A swinging leg's shaft leaves the body of an outdoor chair through its side plate. Between plate and leg the shaft is bare, and the wheel's cable comes out of it there. Cover that stretch and keep the shaft's seal in its seat. The cover turns with the leg and carries no load beyond knocks and grit.

Measured outward from the plate's face:
- shaft 29.95 mm in diameter;
- O-ring in an open 33.2 mm seat, flush with the plate;
- a fixed collar on the body's cover, bore 39 mm, from 3 to 13 mm;
- an 8 mm cable leaving the shaft on a slant, centred at 24.5 mm, and going on into the leg;
- the leg's round root, 66 mm across, at 29 mm.

Two to a chair, 400 a year.

Everything here is round about one axis, so I turn it from aluminium bar and paint it. Stones will hit it, and the cable's housing comes down to a thin wall.

It is 28.4 mm long. Of the 29 mm up to the leg's root that leaves 0.3 mm at the plate, so that it turns freely, and 0.3 mm at the root for adhesive. The inner part is 37 mm in diameter: wide enough to shut the 33.2 mm seat and hold the O-ring in, and 1 mm clear all round inside the fixed collar. Its 30.1 mm bore slips over the shaft.

Half a millimetre past the collar it steps out to 56 mm, still within the leg's root. That end is a cup, 51 mm in bore and 11 mm deep, with a 2.5 mm wall. It gives 10.5 mm beside the shaft, enough for the 8 mm cable to come out and turn into the leg. Cup and leg must move together, or the cup rubs on the cable. The bore can't see to that, as it slips on the shaft with 0.15 mm of play, and nor could a round rim that only met the leg's root. So I bond the rim to the root: it gets a thin bead of elastic adhesive, clear of the cable, just before the leg goes on. A 0.5 mm shim between collar and step keeps the gap to the plate while it sets. Before the leg comes off again, the bead must be cut through with a thin blade, or the sleeve is dragged against the cable. The blade goes in no deeper than the 2.5 mm wall, as the cable lies close behind it.

CAD program (CadQuery, mm):

```python
"""Rear sleeve."""

import cadquery as cq

PLATE = 12
OUTER_X = 180
END_FLOAT = 0.3  # gap between the plate's face and the sleeve
BOND = 0.3  # adhesive between the sleeve's rim and the arm's root: it makes the sleeve turn with the leg
ARM_X = {"rear": (227, 261), "front": (199, 228)}
ARM_ROOT = 6
SHAFT_D = 30

SLEEVE_X = OUTER_X + PLATE + END_FLOAT


def sleeve_profile():
    """Covers the rear shaft from the outer plate to the arm, and keeps the O-ring in; its end is recessed for the wheel's lead.
    z = 0 is its inner end, 0.3 out from the plate's face, and Z points outward."""
    end, r = ARM_X["rear"][0] - ARM_ROOT - BOND - SLEEVE_X, SHAFT_D / 2 + 0.05
    return [(r + 0.5, 0), (18, 0), (18.5, 0.5), (18.5, 13.2), (27, 13.2), (28, 14.2), (28, end - 0.5), (27.5, end), (25.5, end), (25.5, end - 11), (r, end - 11), (r, 0.5)]


def make_sleeve():
    return cq.Workplane("XZ").polyline(sleeve_profile()).close().revolve(360, (0, 0, 0), (0, 1, 0))


result = make_sleeve()
```
